This small part clamps a servo's holder to a 10 mm beech rod, without drilling the rod. If it slips, the servo turns round the rod and its cord goes slack.

With the rod's axis as zero, the holder's face lies 0.6 mm below it and is 18 mm long by 25 mm wide, with a half-round groove for the rod. It has pilot holes 11 mm deep, 9 mm either side of the axis, for 2.9 × 13 mm tapping screws with 5.5 mm heads. The servo's body begins 14 mm from the axis on one side. Its cord pulls with 4 N, and up to 19 N at stall. Indoor use; three pieces a year.

The cap must press on the rod, not on the holder. Its underside therefore starts 0.6 mm above the axis, which leaves a 1.2 mm gap for the screws to close.

It matches the holder's 18 × 25 mm face, so its edge stays 1.5 mm clear of the servo. The flanges are 3.5 mm thick: a 13 mm screw then goes 13 − 3.5 − 1.2 = 8.3 mm into the holder. The holes are 3.4 mm, so the thread bites only below.

Tightening bends the cap across the rod. A crown 12 mm wide puts 4 mm of plastic over the rod, where that bending is greatest, and still clears the screw heads by 0.25 mm.

It is printed in PETG, standing on its end. The layers then lie across the rod and the bending runs along them, where it can't split them apart.

CAD program (build123d, mm):

```python
"""Cradle cap."""

from build123d import *

REAR_D = 10
M3_CLEAR = 3.4
SADDLE_AT, SADDLE_L, SADDLE_W, SADDLE_GAP, SADDLE_SCREWS = 72, 18, 25, 1.2, 18
CAP_T = 3.5
CAP_CROWN = 4
SADDLE_HOLES = [Pos(SADDLE_AT, y) for y in (-SADDLE_SCREWS / 2, SADDLE_SCREWS / 2)]

with BuildPart() as cap:
    with BuildSketch(Plane.YZ.offset(SADDLE_AT)):
        with Locations((0, SADDLE_GAP / 2)):
            Rectangle(SADDLE_W, CAP_T, align=(Align.CENTER, Align.MIN))
            Rectangle(SADDLE_SCREWS - 6, (REAR_D - SADDLE_GAP) / 2 + CAP_CROWN, align=(Align.CENTER, Align.MIN))
        Circle(REAR_D / 2, mode=Mode.SUBTRACT)
    extrude(amount=SADDLE_L / 2, both=True)
    with Locations(*SADDLE_HOLES):
        Hole(M3_CLEAR / 2)

result = cap.part
```
